- This part joins the rear end of a top beam to the two guide rods of a weight stack.
- Datum: the middle of its underside.
- Rods: 25 mm across, 65 mm to each side, with an M10 thread in the top. They come from below and can be cut to length.
- Beam: 50 mm wide and 70 mm high, undersides level, welded to the front wall 25 mm ahead of the datum.
- Pulley: 90 mm across and 22 mm wide, with its axle in the beam, 39 mm ahead and 20 mm up. It reaches into this part, and its cable drops through the datum.
- Load: about 1,120 N down in all from the beam and its pulleys, shared by the rods.
- Indoor room or garage with damp air; 2,000 a year.

The rods should stand inside the part, so that the load presses on them and the bolts only hold things together. A 50 x 70 x 2 mm steel tube, 260 mm long, does this and matches the beam's height for welding. It is sawn, milled, drilled and powder-coated.

The floor has two 26 mm holes that let the rods through. The roof has 11 mm holes above them for M10 bolts, and the rod ends bear under it.

The pulley needs an opening through floor and front wall. It is 28 mm wide, runs 12 mm past the middle of the floor and rises 67 mm up the wall, 2 mm above the rim.

Each rod carries 560 N. At the edge of the opening, 51 mm from the rod, that is 29 N m. Across the opening only the roof, the rear wall and 13 mm of the floor are left. This lopsided section sees about 12 MPa, and mild steel yields at 235 MPa, so the cut does no harm.

The part in CadQuery (millimetres):

```python
"""Cross tube. The origin is the centre of the tube, 35 mm above the datum on its underside."""

import cadquery as cq

TUBE = 50
BEAM_H = 70
CORNER = 4
WALL = 2
HALF = TUBE / 2
BOLT_HOLE = 11
BAR_HOLE = 26
SIDES = (-1, 1)
ROD_Y = 65
CROSS_L = 260
WRAP_R = 39
SLOT_L = 102
SLOT_W = 28
CROSS_SLOT_H, CROSS_SLOT_R = 67, 8


def box_tube(length, w=TUBE, h=TUBE):
    outer = cq.Workplane("XY").box(w, length, h).edges("|Y").fillet(CORNER)
    inner = (
        cq.Workplane("XY")
        .box(w - 2 * WALL, length, h - 2 * WALL)
        .edges("|Y")
        .fillet(CORNER - WALL)
    )
    return outer.cut(inner)


rods = cq.Workplane("XY").pushPoints([(0, s * ROD_Y) for s in SIDES])
bolt_holes = rods.circle(BOLT_HOLE / 2).extrude(BEAM_H)
bar_holes = rods.circle(BAR_HOLE / 2).extrude(-BEAM_H)

# the rear pulley reaches in through the floor and the front wall
floor_slot = cq.Workplane("XY").center(-WRAP_R, 0).slot2D(SLOT_L, SLOT_W).extrude(-BEAM_H)
wall_slot = (
    cq.Workplane("XY")
    .box(HALF, SLOT_W, 2 * CROSS_SLOT_H)
    .edges("|X")
    .fillet(CROSS_SLOT_R)
    .translate((-HALF / 2, 0, -BEAM_H / 2))
)

result = (
    box_tube(CROSS_L, TUBE, BEAM_H)
    .cut(bolt_holes)
    .cut(bar_holes)
    .cut(floor_slot)
    .cut(wall_slot)
)
```
